- Seals one of two like cast covers on the sides of a robot's forearm; 800 a year.
- Datum: x along the forearm from the elbow joint, z from its centre line. The rim starts at x = 77 with R10 corners centred on (87, ±31.5). It passes over crowns of R200, 46 mm from the centre line at x = 152, and ends in R44.5 about (324, 0). Tangents join the arcs.
- Ten M3 screws: (85, 0), (88, ±35.5), (174, ±40), (243, ±39.5), (302, ±39), (362.5, 0).
- The cover's wall is 3.5 mm, and the closed joint 0.8 mm.
- Coolant mist and polishing dust are worst here, close to the tool. Grease inside, 5 to 40 °C, no pressure.

This joint sits close to the work, so the band must cover the cover's 3.5 mm wall, but for the outermost 0.3. I make it 4.2 mm wide, from 0.3 to 4.5 mm inside the rim.

The material is NBR sheet, for grease and coolant. It is 1 mm thick and is pressed to 0.8 by ten screws, which are close enough together to load a thin rubber evenly.

All ten screws stand a little inward of the band, the rear one at x = 85 the furthest, 3.5 mm from the band's inner edge. A land of 4 mm radius round each 3.4 mm hole ties it to the band. At the rear screw the two overlap by only 0.5 mm, on a neck about 4 mm wide. That is enough to carry the land during fitting. The band outside it seals the rim, but every land has to seal too: mist that creeps under a screw's head comes down the cover's hole inside the band, and only the 2.3 mm of rubber round the hole keeps it out.

The outline is the same above and below the centre line, so one laser-cut piece fits either side.

The part in build123d (millimetres):

```python
"""Forearm gasket, lying flat on z = 0: x is the brief's x, and y is the brief's z."""

import math
from build123d import *

FORE = 324  # J3 along to the wrist centre
WALL = 4.5  # of the links
GASKET = 1
FOAM = 1.5
DISTANCE_RING = {3: (3.2, 5), 4: (4.3, 6)}  # bore and outside
METRIC = {2.5: (0.45, 2.05, 2.9, 4.5, 2), 3: (0.5, 2.5, 3.4, 5.5, 2.5), 4: (0.7, 3.3, 4.5, 7, 3), 5: (0.8, 4.2, 5.5, 8.5, 4),
          6: (1, 5, 6.6, 10, 5), 8: (1.25, 6.8, 9, 13, 6)}
PITCH, TAP_DRILL, CLEARANCE, HEAD, KEY = ({d: row[k] for d, row in METRIC.items()} for k in range(5))


def both_ways(points):
    """Points, and their mirror images in the first axis."""
    return [*points, *((a, -b) for a, b in points if b)]


J5_AT = (FORE, 0)
FORE_BACK = 77
FORE_HEIGHTS = (41.5, 46, 44.5)  # half depth at the back, at the crown and round the wrist
FORE_CROWN = 152
FORE_SCREWS = both_ways([(85, 0), (88, 35.5), (174, 40), (243, 39.5), (302, 39), (FORE + 38.5, 0)])


def outline(circles):
    """The face inside circles (a, b, r) and their common tangents, anticlockwise. A negative r is hollow, 0 a sharp corner."""
    if len(circles) == 1:
        return Face(Wire.make_circle(circles[0][2], Plane((*circles[0][:2], 0))))
    pairs, headings, edges = list(zip(circles, circles[1:] + circles[:1])), [], []
    for (a0, b0, r0), (a1, b1, r1) in pairs:
        lean = (r0 - r1) / math.hypot(a1 - a0, b1 - b0)
        headings.append(math.atan2(b1 - b0, a1 - a0) + math.asin(math.copysign(1, lean) if abs(lean) > 1 - 1e-9 else lean))
    on = lambda c, t: Vector(c[0] + c[2] * math.sin(t), c[1] - c[2] * math.cos(t))
    for k, (this, following) in enumerate(pairs):
        t0, t1 = headings[k - 1], headings[k]
        if this[2]:
            turn = (t1 - t0) % math.tau if this[2] > 0 else -((t0 - t1) % math.tau)
            edges.append(Edge.make_three_point_arc(on(this, t0), on(this, t0 + turn / 2), on(this, t1)))
        if (on(this, t1) - on(following, t1)).length > 1e-4:
            edges.append(Edge.make_line(on(this, t1), on(following, t1)))
    return Face(Wire(edges))


def fore_outline(by=0, back=0):
    """The side view of the forearm and its covers, drawn in by so much, and at the back by so much."""
    low, crown, wrist = FORE_HEIGHTS
    corner = (FORE_BACK + back + 10, low - by - 10, 10)
    arch = (FORE_CROWN, crown - 200, 200 - by)
    return [(corner[0], -corner[1], 10), (arch[0], -arch[1], arch[2]), (*J5_AT, wrist - by), arch, corner]


outer = fore_outline(0.3, 0.3)
inner = fore_outline(WALL, WALL)
screws = FORE_SCREWS
d = 3
land = 4
foam = False

with BuildPart() as ring:
    with BuildSketch():
        add(outline(outer))
        add(outline(inner), mode=Mode.SUBTRACT)
        with Locations(*screws):
            Circle(land)
        add(outline(outer), mode=Mode.INTERSECT)
        with Locations(*screws):
            Circle((DISTANCE_RING[d][1] if foam else CLEARANCE[d]) / 2, mode=Mode.SUBTRACT)
    extrude(amount=FOAM if foam else GASKET)

result = ring.part
```
